The last joint of a prosthetic thumb carries a rubber pad that presses on objects with up to 41 N, 17 mm from the joint's axis, and bends by 46 degrees as two side links push it. From that axis, it turns on a bush 4.5 mm across and 10.35 mm long between fork cheeks 10.6 mm apart, whose rounded ends have a radius of 5.5 mm; the links are 1.2 mm thick, centred 6.1 mm to each side, and share a 2 mm pin 1.7 mm behind and 5.2 mm above, with about 140 N between them. The pad's flat back starts 8 mm ahead and 3.5 mm below and rises 8 degrees toward the end, the tip may reach 30 mm, and 300 are needed a year.

Glass-filled nylon is strong enough here: the links' pin presses on it with 7 MPa and the pad's load bends the lug with about 4 MPa, where it bears some 100 MPa. A bronze bush takes the wear of the joint. The piece is moulded, and its two cross holes are drilled and reamed in a jig so that they stay parallel.

A lug 10.2 mm wide goes between the cheeks. It leaves 2.3 mm of plastic round the bush and 1.6 mm round the links' pin. Ahead of the lug the body widens to 17 mm, and its shoulder starts 6 mm from the axis, 0.5 mm clear of the cheeks' ends.

Solid nylon of this size would sink as it cools. So the middle of the lug is cored out from the palm side, across the front of the bush's hole, and a hollow 14 mm long and 9 mm wide lies under the pad, which covers it. About 2.5 to 4 mm of wall is left beside that hollow at the pad, which rests on this rim; the rim is narrowest near the rounded end. Between the hollow's upper edges and the facets the wall thins to 1.7 mm.

The tip ends 27 mm from the axis, with two flat facets along its back.

The part in CadQuery (millimetres):

```python
"""Thumb tip."""

import math
import cadquery as cq

THUMB_TIP_ROWS = [(3, -7.5, 7.5, -7.5, 7.5, 3), (11, -8.5, 8.5, -8, 6.5, 2.8), (17, -8, 8, -7, 5.5, 2.6), (27, -7, 7, -6, 4.5, 2.4)]
LUG_W = 10.2
BUSH_D = 4.5
PIN_TIGHT = 1.98
THUMB_TIP_CORE = (15, 9, 7.4, 2.6)
SEAM_W = 0.5
THUMB_ROD_END = (5.5, 108)
TIP_FACET = (7.8, 45, 7)
THUMB_SEAM, THUMB_SEAM_HIGH = (6.5, 25), 0.15  # the seam of the thumb's body runs on along the back of its tip, as the mould's parting bead
DRAFT = 0.7


def section(x, y0, y1, z0, z1, n, mid):
    """The outline across X at x: y0 to y1 wide at height mid, z0 to z1 high. n: 2 an ellipse, 6 nearly square."""
    y, half, edges = (y0 + y1) / 2, (y1 - y0) / 2, []
    for high in (z1 - mid, z0 - mid):
        turns = [k * math.pi / 400 for k in range(401)]
        rise = [abs(math.sin(t)) ** (2 / n) if 0 < k < 400 else 0 for k, t in enumerate(turns)]
        fine = [cq.Vector(x, y + half * math.copysign(abs(math.cos(t)) ** (2 / n), math.cos(t)), mid + high * r) for t, r in zip(turns, rise)]
        run = [0]
        for a, b in zip(fine, fine[1:]):
            run.append(run[-1] + (b - a).Length)
        points = [fine[0]]
        for k in range(1, 12):
            s = run[-1] * k / 12
            i = sum(r <= s for r in run) - 1
            points.append(fine[i] + (fine[i + 1] - fine[i]) * ((s - run[i]) / (run[i + 1] - run[i])))
        points.append(fine[-1])
        ways = [cq.Vector(0, 0, sign * high).normalized() * (run[-1] / 12) for sign in (1, -1)]
        edges.append(cq.Edge.makeSpline(points, tangents=ways, parameters=list(range(13)), scale=False))
    return cq.Wire.assembleEdges(edges)


def dome(row, depth):
    """Rows that round the end of a body off over depth."""
    x, y0, y1, z0, z1, n, mid = row
    y = (y0 + y1) / 2
    return [(x - depth * (1 - math.sqrt(1 - f * f)), y + (y0 - y) * f, y + (y1 - y) * f, mid + (z0 - mid) * f, mid + (z1 - mid) * f, n, mid)
            for f in (1, 0.99, 0.97, 0.93, 0.87, 0.8, 0.7, 0.6, 0.5, 0.4, 0.3, 0.2, 0.12)]


def even(rows, count=22):
    """Rows at even steps, on curves that pass through the given ones and never overshoot them."""
    steps = [math.hypot(b[0] - a[0], max(abs(v - u) for u, v in zip(a[1:5], b[1:5]))) for a, b in zip(rows, rows[1:])]
    rates = [[(v - u) / h for u, v in zip(a, b)] for a, b, h in zip(rows, rows[1:], steps)]
    slopes = [rates[0], *([2 * p * q / (p + q) if p * q > 0 else 0 for p, q in zip(a, b)] for a, b in zip(rates, rates[1:])), rates[-1]]
    out = []
    for i in range(count):
        s, k = i * sum(steps) / (count - 1), 0
        while k < len(steps) - 1 and s > steps[k]:
            s, k = s - steps[k], k + 1
        t, h = s / steps[k], steps[k]
        out.append([(1 + 2 * t) * (1 - t) ** 2 * a + t * (1 - t) ** 2 * h * p + t * t * (3 - 2 * t) * b + t * t * (t - 1) * h * q
                    for a, b, p, q in zip(rows[k], rows[k + 1], slopes[k], slopes[k + 1])])
    return out


def body(rows, round_end, wall=0.0):
    """A smooth solid along X through rows, its end rounded off. With wall: the room inside it."""
    rows = [(*r, (r[3] + r[4]) / 2) for r in rows]
    if wall:
        near = [(rows[max(k - 1, 0)], rows[min(k + 1, len(rows) - 1)]) for k in range(len(rows))]
        rows = [(r[0], *(r[i] + wall * math.hypot(1, (b[i] - a[i]) / (b[0] - a[0])) * (1 if i % 2 else -1) for i in range(1, 5)), r[5], r[6])
                for r, (a, b) in zip(rows, near)]
        rows = [(rows[0][0] - 1, *rows[0][1:]), *rows[1:-1], (rows[-1][0] - wall, *rows[-1][1:])]
    rows = rows[:-1] + dome(rows[-1], round_end - wall)
    return cq.Workplane(obj=cq.Solid.makeLoft([section(*r) for r in even(rows)]))


def polar(r, angle, origin=(0, 0)):
    return origin[0] + r * math.cos(math.radians(angle)), origin[1] + r * math.sin(math.radians(angle))


def heading(a, b):
    return math.degrees(math.atan2(b[1] - a[1], b[0] - a[0]))


def drafted(outline, depth):
    """A solid that reaches depth to both sides of an outline on XZ and narrows by the draft, with sharp corners."""
    far = outline.offset2D(-depth * math.tan(math.radians(DRAFT)), "intersection")[0].moved(cq.Location((0, depth, 0)))
    return cq.Workplane(obj=cq.Solid.makeLoft([outline, far], True)).mirror("XZ", union=True)


THUMB_PAD_SEAT = cq.Location((8, 0, -3.5), (0, 1, 0), -8)


def pad_hollow(start, end, width, deep, shallow):
    """What is cored out above a pad's seat, from start on."""
    roof = (
        cq.Workplane("XY")
        .box(60, 20, 9, centered=(True, True, False))
        .rotate((0, 0, 0), (0, 1, 0), -heading((0, deep), (end, shallow)))
        .translate((0, 0, deep))
    )
    return (
        cq.Workplane("XY", origin=((start + end) / 2, 0, -0.5))
        .sketch().rect(end - start, width).vertices().fillet(2).finalize()
        .extrude(deep + 1, taper=15)
        .cut(roof)
    )


def lug_hollow():
    # The lug of the thumb's tip is cored out from the palm side
    return (
        cq.Workplane("XY", origin=(3, 0, 4.4))
        .sketch().rect(4.8, 4).vertices().fillet(1.2).finalize()
        .extrude(-14, taper=-2 * DRAFT)
    )


# the shoulder and the pad's seat
seat = [(THUMB_PAD_SEAT * cq.Location((x, 0, z))).toTuple()[0] for x, z in ((30, 0), (0, 0), (0, -9))]
shoulder = [(7.5, 0, -12), (6, 0, -3), (6, 0, 3), (3.2, 0, 9), (40, 0, 9)]
tip = drafted(cq.Wire.makePolygon([cq.Vector(*p) for p in shoulder + seat], close=True), 12)
tip = tip.intersect(body(THUMB_TIP_ROWS, 7))

seam = (
    cq.Workplane("XY")
    .box(THUMB_SEAM[1] - THUMB_SEAM[0], SEAM_W, 12, centered=(False, True, False))
    .translate((THUMB_SEAM[0], 0, 0))
)
tip = tip.union(body(THUMB_TIP_ROWS, 7, -THUMB_SEAM_HIGH).intersect(seam))

for side in (-1, 1):
    facet = (
        cq.Workplane("XY")
        .box(70, 20, 5, centered=(True, True, False))
        .rotate((0, 0, 0), (0, 1, 0), TIP_FACET[2])
        .translate((0, 0, TIP_FACET[0]))
        .rotate((0, 0, 0), (1, 0, 0), side * TIP_FACET[1])
    )
    tip = tip.cut(facet)

# the lug: two circles joined by their tangent, and its root in the tip
rod_end = polar(*THUMB_ROD_END)
tangent = THUMB_ROD_END[1] + math.degrees(math.acos((4.6 - 2.6) / THUMB_ROD_END[0]))
lug = (
    cq.Workplane("XZ")
    .moveTo(0, -4.6)
    .lineTo(7.5, -4.6)
    .lineTo(7.5, 6)
    .lineTo(*polar(2.6, 80, rod_end))
    .threePointArc(polar(2.6, 130, rod_end), polar(2.6, tangent, rod_end))
    .lineTo(*polar(4.6, tangent))
    .threePointArc(polar(4.6, 225), (0, -4.6))
    .close()
)
tip = tip.union(drafted(lug.val(), LUG_W / 2))

rods = (
    cq.Workplane("XZ")
    .circle(BUSH_D / 2)
    .moveTo(*rod_end)
    .circle(PIN_TIGHT / 2)
    .extrude(20, both=True)
)
tip = (
    tip.cut(cq.Workplane(obj=pad_hollow(1, *THUMB_TIP_CORE).val().moved(THUMB_PAD_SEAT)))
    .cut(lug_hollow())
    .cut(rods)
)

result = tip
```
